Design the outer side plate of a crawler's track frame. Sizes run rearward and upward from the idler's axis.

- The idler's M10 axle bolt must shift 24 mm fore and aft for tensioning. A 30 mm high guide block and its jack screw sit outside, up to 92 mm behind the axis with the idler at mid-travel and 104 mm with it fully back.
- Three road rollers have M10 axle bolts at 200, 420 and 640 mm, 70 mm below the axis.
- A cross plate joins this plate to its inner partner from 122 to 702 mm, 38 to 44 mm above the axis.
- The belt's inside runs 110 mm above and below the axis.
- The drive sprocket, 125 mm in radius, is centred at 840 mm and must come off sideways.
- Skidding pushes the idler sideways with 1.4 kN.
- Mud gets in and must get out.
- 60 a year.

The sideways push governs. The plate's front end is a cantilever from the cross plate, 134 mm long with the idler fully forward. Where a mud window crosses that section, 95 mm of height is left, so 12 mm plate sees 1,400 × 134 / (95 × 12²/6) = 82 MPa. At 6 mm it would be 330 MPa, more than 304 stands.

Stainless 304 is laser-cut in one pass with all its holes: a slot for 24 mm of idler travel and three 11 mm holes for the rollers. Two long windows, 44 mm high, let the mud out. The first starts at 93 mm, behind the jack at mid-travel. With the idler fully back, the jack screw's head overhangs the window by 11 mm, but it stands clear of the plate's face.

The lower edge lies 90 mm below the axis, 20 mm off the belt, and slopes up toward the idler. The plate ends at 710 mm, 5 mm short of the sprocket's teeth, so the sprocket comes off past it. The edges are broken for handling.

The model, in CadQuery:

```python
"""Outer plate."""

import cadquery as cq

CLEAR = {3: 3.4, 5: 5.5, 6: 6.6, 8: 9, 10: 11, 12: 13.5, 16: 16.4}
BELT_IN = 110
SIDE_T = 12
SIDE_TOP = 55
SIDE_FOOT = -90
SIDE_END = 710
ROLLERS = (200, 420, 640)
ROLLER_D = 80
MUD_WINDOWS, MUD_WINDOW_H = [(175, 120), (450, 180)], 44  # middle, and distance between the centres of the round ends
ROLLER_Z = ROLLER_D / 2 - BELT_IN


def side_plate(rear):
    # x, y and corner radius
    points = [(-40, 35, 20), (-40, -35, 20), (140, SIDE_FOOT, 40), *rear, (110, SIDE_TOP, 40)]
    side = (
        cq.Workplane("XY")
        .polyline([(x, y) for x, y, _ in points])
        .close()
        .pushPoints([(0, 0)])
        .slot2D(24 + CLEAR[10], CLEAR[10])
        .pushPoints([(y, ROLLER_Z) for y in ROLLERS])
        .circle(CLEAR[10] / 2)
    )
    for y, long in MUD_WINDOWS:
        side = side.pushPoints([(y, -5)]).slot2D(long + MUD_WINDOW_H, MUD_WINDOW_H)  # lets the mud out
    side = side.extrude(SIDE_T / 2, both=True)
    for x, y, r in points:
        side = side.edges(cq.selectors.NearestToPointSelector((x, y, 0))).fillet(r)
    return side


plate = side_plate([(SIDE_END, SIDE_FOOT, 20), (SIDE_END, SIDE_TOP, 10)])

result = plate
```
